- Free-running roller that guides stretch film, 500 mm wide, past driven rollers.
- Datum: its axis, and the middle of its length.
- A fixed rod 12 mm across runs through it. A ball bearing 10 × 26 × 8 mm sits at each end of the rod, outer faces 520 mm apart.
- The brackets beyond are 523 mm apart and must not be touched.
- Finger guards stand 19 mm from the axis and need a gap of at least 3 mm.
- Film runs at up to 74 m/min, starts and stops often, and must not be scratched.
- Load: up to 700 N spread over the film's width if the drive peaks.
- Dry, indoors, film dust. 1,200 a year.

The film itself has to spin this roller up, so it should be light: drawn 6061-T6 tube, 30 mm outside and 24 mm inside. The guards then keep 4 mm of air, and the fixed rod has 6 mm all round.

Under 700 N the tube sees about 30 MPa and sags some 0.8 mm, little enough for the film to run flat. At full film speed it turns at roughly 790 rpm.

The tube is faced to 520 mm, which gives the film 10 mm to wander each way and leaves 1.5 mm to each bracket. Only the ends need cutting: a seat of 25.98 mm, 8 mm deep, holds each bearing by a light press and flush with the end. The 24 mm bore behind it is the seat's stop. The drawn surface is smooth enough for the film and is left bare.

The model, in OpenSCAD:

```openscad
// Idler tube. Seats for two 6000 bearings. Its axis is z, from one end at z = 0; the middle of its length is at z = 260.

$fn = 96;

BUSH_T = 4;
FRAME_Z = [530, 1070];
FRAME_H = FRAME_Z[1] - FRAME_Z[0];
GATE_T = 4;
IDLER_D = 30;
IDLER_L = FRAME_H - 2 * (BUSH_T + GATE_T) - 1;
IDLER_GAP = 1.5;

length = IDLER_L - 2 * IDLER_GAP;
bore_d = 24;
seat_d = 25.98;
seat_depth = 8;
c = 0.4;

// Half section of the tube, both ends chamfered.
module profile() {
    r = IDLER_D / 2;
    bore_r = bore_d / 2;
    seat_r = seat_d / 2;
    polygon([
        // outside, upward
        [r - c, 0],
        [r, c],
        [r, length - c],
        [r - c, length],
        // inside, downward
        [seat_r + c, length],
        [seat_r, length - c],
        [seat_r, length - seat_depth],
        [bore_r, length - seat_depth],
        [bore_r, seat_depth],
        [seat_r, seat_depth],
        [seat_r, c],
        [seat_r + c, 0]
    ]);
}

rotate_extrude() profile();
```
